Please sink the emergency stop button into the rear panel, so that the robot can't press it against a wall or its dock, while a hand still finds it easily.

The panel is 1.5 mm sheet steel with a round opening of 56; work from that opening's centre and the panel's inner face. The button is a standard 22 mm device, which wants a 22.3 hole (IEC 60947-5-1). Its head is 32 across and stands 23.4 above the surface it is mounted on. The thread is 10 long, and a 4 mm nut holds it from behind. Keep the head at least 5 behind the panel's outer face, and leave at least 10 round it for fingers.

Behind the panel, the nearest corner of a plastic block lies 32 below the centre and 19 to one side. The recess is sprayed and wiped, and should look like part of the panel. One per robot makes 300 a year.

The recess must join a steel panel without a visible edge, so I make a weldable cup of S235 that is welded behind the opening and powder coated with the panel. At 300 a year it is turned from bar; a drawn cup would need a press tool.

The bore is 56 mm, flush with the panel's opening, and leaves 12 round the 32 mm head. The cup is 30 deep inside. With the panel's 1.5 the seat lies 31.5 behind the outer face, and the head ends about 8 below it.

Wall and floor are 2 mm. The outside is then 60, which clears the plastic block's corner by at least 7. The button's 10 mm thread passes the floor and leaves 8 for its 4 mm nut. The floor has the standard 22.3 hole.

A 0.4 mm radius runs round the foot of the bore.

The part in FreeCAD (millimetres):

```python
"""Stop cup."""

import FreeCAD as App
import Part
from FreeCAD import Vector

STOP_RECESS = 56
STOP_DEPTH = 30
STOP_HOLE = 22.3  # IEC 60947-5-1 panel hole for 22 mm devices
CUP_WALL = 2

height = STOP_DEPTH + CUP_WALL
cup = Part.makeCylinder(STOP_RECESS / 2 + CUP_WALL, height, Vector(0, 0, -height))
cup = cup.cut(Part.makeCylinder(STOP_RECESS / 2, STOP_DEPTH, Vector(0, 0, -STOP_DEPTH)))
floor_edges = [e for e in cup.Edges if abs(e.CenterOfMass.z + STOP_DEPTH) < 1e-4]
cup = cup.makeFillet(0.4, floor_edges)
cup = cup.cut(Part.makeCylinder(STOP_HOLE / 2, height + 2, Vector(0, 0, -height - 1)))

result = cup
Part.show(result)
```
